Twelve of these make the sling that holds a helmet off the crown of the head. That is 7,200 a year.

Each is sewn by its foot to the top edge of a headband, on an oval 204 x 187 mm, so the feet are about 51 mm apart. At the top a 3 mm cord runs through all twelve and gathers them. Drawing it tighter lifts the helmet, so the tips need room to close up. The cord must not press on the head.

The top of the head stands 79 mm above the headband's edge, and the sling should follow its curve. Between them the twelve carry about 30 N of helmet, 2.5 N each, plus the odd knock. They get sweaty.

The shape follows the head. From its foot the gore leans in 15 degrees, then curves at 110 mm radius through 48 degrees. That takes it 70 mm up and 56 mm inwards. There the head has fallen some 9 mm from its top, so the cloth meets it.

The material is quilted linen, 4 mm thick. At 7,200 a year a steel-rule die stamps the flat blanks. The die cuts the drawn outline, laid flat, with no seam allowances: a foot lapped 10 mm down inside the headband would make a ridge 4 mm high against the head. Instead all the cut edges are bound, or they would fray and let the stitches pull out. The binding is woven linen tape, 12 mm wide and 0.3 mm thick, folded over the edge and sewn through, so 4 mm of it lies on each face. The foot then stands edge to edge on the headband, and waxed linen thread is overcast through both, 3 mm in from the edges. At 5 mm apart, nine stitches share the foot's 2.5 N. The hem's end is overcast to the gore's back in the same way, with three. The foot is 46 mm wide, which leaves about 5 mm to the next one. The tip narrows to 9 mm where the gores are about 19 mm apart, so the cord can still draw them together.

Past the curve, 5 mm of straight cloth leads into a hem turned upwards, away from the head. Its inside is 8 mm across, so the 3 mm cord slides freely.

CAD program (FreeCAD, mm):

```python
"""Liner gore."""

from math import cos, radians, sin

import FreeCAD as App
import Part
from FreeCAD import Vector

LINER_T = 4
GORE_W = 46  # cut to size: the edges are bound with thin tape, not drawn, and overcast edge to edge
GORE_TIP = 9
GORE_LEAN, GORE_R, GORE_ARC = 15, 110, 48  # they hold the top of the head 79 above the headband's edge
HEM_FLAT, HEM_R, HEM_ARC = 5, 4, 295  # each tip is turned over the drawstring and sewn down


def gore_line(u):
    """A gore's middle line, from its foot: the point and the direction at u along the arch. Its x points to the crown, and its y up."""
    foot, lean = radians(GORE_LEAN), radians(GORE_LEAN + GORE_ARC * u)
    point = Vector(GORE_R * (cos(foot) - cos(lean)), GORE_R * (sin(lean) - sin(foot)), 0)
    return point, Vector(sin(lean), cos(lean), 0)


def across(u):
    point, along = gore_line(u)
    side = Vector(0, 0, (GORE_W + (GORE_TIP - GORE_W) * u) / 2)
    thick = Vector(along.y, -along.x, 0) * (LINER_T / 2)
    corners = [
        point - side - thick,
        point + side - thick,
        point + side + thick,
        point - side + thick,
    ]
    return Part.makePolygon(corners, True)


def hem_point(r, angle):
    """A point of the hem, in the tip's frame, at an angle from the end of the flat."""
    a = radians(angle)
    return Vector(HEM_FLAT + r * sin(a), HEM_R + LINER_T / 2 - r * cos(a), 0)


sections = [across(u) for u in (0, 0.25, 0.5, 0.75, 1)]
arch = Part.makeLoft(sections, True, False, False, 8)

end, along = gore_line(1)
outer_start = Vector(0, -LINER_T / 2, 0)
outer_flat = Vector(HEM_FLAT, -LINER_T / 2, 0)
outer_mid = hem_point(HEM_R + LINER_T, HEM_ARC / 2)
outer_end = hem_point(HEM_R + LINER_T, HEM_ARC)
inner_end = hem_point(HEM_R, HEM_ARC)
inner_mid = hem_point(HEM_R, HEM_ARC / 2)
inner_flat = Vector(HEM_FLAT, LINER_T / 2, 0)
inner_start = Vector(0, LINER_T / 2, 0)
profile = Part.Wire([
    Part.LineSegment(outer_start, outer_flat).toShape(),
    Part.Arc(outer_flat, outer_mid, outer_end).toShape(),
    Part.LineSegment(outer_end, inner_end).toShape(),
    Part.Arc(inner_end, inner_mid, inner_flat).toShape(),
    Part.LineSegment(inner_flat, inner_start).toShape(),
    Part.LineSegment(inner_start, outer_start).toShape(),
])
tip = Part.Face(profile).extrude(Vector(0, 0, GORE_TIP))
tip.Placement = App.Placement(
    end - Vector(0, 0, GORE_TIP / 2),
    App.Rotation(Vector(0, 0, 1), 90 - GORE_LEAN - GORE_ARC),
)

result = arch.fuse(tip).removeSplitter()
Part.show(result)
```
